1,200 a year, four to an instrument: identical light baffles for a pyrheliometer, which must see the sun and no lit wall.

- They line a 19 mm bore end to end. It is 76.2 mm long between its floor and the ring that shuts them in.
- The field stop in front of the detector is 5.2 mm across and lies 16.3 mm behind that floor.
- The aperture is 9 mm across, 108 mm ahead of the field stop. All light that passes from aperture to stop in a straight line must get through.

They are dropped in from the sun's side. There is no load but their own weight, and the tube tilts from -15 to +95 degrees. Dry air, -40 to +65 degrees C.

Each baffle is a small cup: its floor is the stop, and its wall spaces the next one, so no separate spacers are needed. I turn it from 6061 bar, part it off, bevel it, and paint it matt black with the outside masked to keep its fit. The rim and the floor's underside, where the cups meet, are painted: 0.025 mm on each of these eight faces would take up 0.2 mm, which is all the float there is. So I turn each cup 18.95 mm long, and the paint brings it to the 19 mm drawn.

Four cups 19 mm long fill 76 mm and leave 0.2 mm of float. The outside is 18.9 mm for an easy drop into the bore, and the inside 16 mm.

The light is widest at the foremost stop, 74.3 mm ahead of the field stop: 5.2 + 3.8 x 74.3 / 108 = 7.8 mm. A hole of 8.5 mm passes it with 0.35 mm all round, and suits the other three as well.

The floor is 1 mm thick. A 0.7 mm bevel on the detector's side leaves only a 0.3 mm edge to catch light. The cup opens toward the sun, so stray rays end on black walls and floors that the detector cannot see.

The part in CadQuery (millimetres):

```python
"""Baffle. A matt black cup with a bevelled stop; the row of them lines the tube, so that the thermopile sees no lit wall."""

import cadquery as cq

FIT = 0.05  # play of the baffle in its bore, on each side
BAFFLE_BORE = 19
BAFFLE_LENGTH = 19
BAFFLE_INSIDE = 16
BAFFLE_WEB = 1
BAFFLE_HOLE = 8.5
BAFFLE_BEVEL = 0.7

outside = BAFFLE_BORE - 2 * FIT
baffle = (
    cq.Workplane("XY")
    .circle(outside / 2)
    .extrude(BAFFLE_LENGTH)
    .edges("%CIRCLE")
    .chamfer(0.3)
    .faces(">Z")
    .workplane()
    .hole(BAFFLE_INSIDE, BAFFLE_LENGTH - BAFFLE_WEB)
    .faces(">Z")
    .workplane()
    .hole(BAFFLE_HOLE)
    .faces("<Z")
    .edges(cq.selectors.RadiusNthSelector(0))
    .chamfer(BAFFLE_BEVEL)
)

result = baffle
```
